The robot's floor stand is a cross of upright members under a top plate. Design the member that runs the full length of two opposite legs; 800 a year.

Datum: stand centre, underside of the member; x along the leg, z up.
- The top plate, 290 mm square, rests at z = 128.
- Two crossing members, 7.94 mm thick and 128 mm high, pass at x = ±139.3. They may be cut away over their lower half.
- A sole plate 9.53 mm thick joins the inner face from x = 560 to 670 at each end.
- A sheet cover slopes over each leg, its underside falling from z = 140.5 at x = 146 to zero at x = 720. Its M8 screws enter at (±204, 107), (±163, 13) and (±540, 13).

Worst load: 1,000 N upward at x = 615, when the arm starts hard. Workshop floor, wet-cleaned.

The load bends the member most where the crossing members pass, so that section sets the thickness. I cut it by laser from 7.94 mm S235 plate. It is 128 mm high in the middle and slopes to 10 mm at its ends, 670 mm out, which keeps it under the cover.

The crossing members are cut away below, so this one is slotted from above, down to half its height. The slots are 8.14 mm wide and leave 0.1 mm a side for assembly before welding. Under each, 64 mm remains: 1,000 N × 480 mm over 7.94 × 64² / 6 gives 89 MPa, well below the steel's 235 MPa yield.

The six cover screws get M8 threads straight through the plate. Its thickness gives about one diameter of thread, so no nuts are needed behind it, where a spanner could hardly reach once the leg is on. The welded cross is zinc-plated against wet cleaning.

The model, in CadQuery:

```python
"""Lower rib, drawn lying flat: x runs along the leg from the stand's centre, y is the brief's z (up from the underside), and z runs through the thickness."""

import cadquery as cq

STAND_HALF = 145
STAND_REACH = 720
STAND_HIGH = 142
STAND_SHEET = 1.52
STAND_TOP = 14
STAND_RIB = 7.94
STAND_RIB_REACH = 670
STAND_SCREWS = ((204, 107), (163, 13), (540, 13))
STAND_PLAY = 0.25  # to each side of a leg
THREAD = 8

LEG_START = STAND_HALF + 1
LEG_TOP = STAND_HIGH - STAND_SHEET
RIB_OFFSET = STAND_HALF - STAND_SHEET - STAND_PLAY - STAND_RIB / 2


def leg_height(x):
    return LEG_TOP * (STAND_REACH - x) / (STAND_REACH - LEG_START)


def rib_outline():
    """The ribs cross in half laps: the upper pair is slotted from below."""
    top, half = STAND_HIGH - STAND_TOP, STAND_RIB / 2 + 0.1
    slot = [(RIB_OFFSET + half, top), (RIB_OFFSET + half, top / 2), (RIB_OFFSET - half, top / 2), (RIB_OFFSET - half, top)]
    knee = STAND_REACH - (top + 2) / LEG_TOP * (STAND_REACH - LEG_START)
    side = [(STAND_RIB_REACH, 0), (STAND_RIB_REACH, leg_height(STAND_RIB_REACH) - 2), (knee, top)] + slot
    return side + [(-x, z) for x, z in side[::-1]]


rib = (
    cq.Workplane("XY")
    .polyline(rib_outline())
    .close()
    .extrude(STAND_RIB)
    .faces(">Z")
    .workplane(origin=(0, 0, 0))
    .pushPoints([(side * x, z) for x, z in STAND_SCREWS for side in (1, -1)])
    .hole(THREAD)
)

result = rib
```
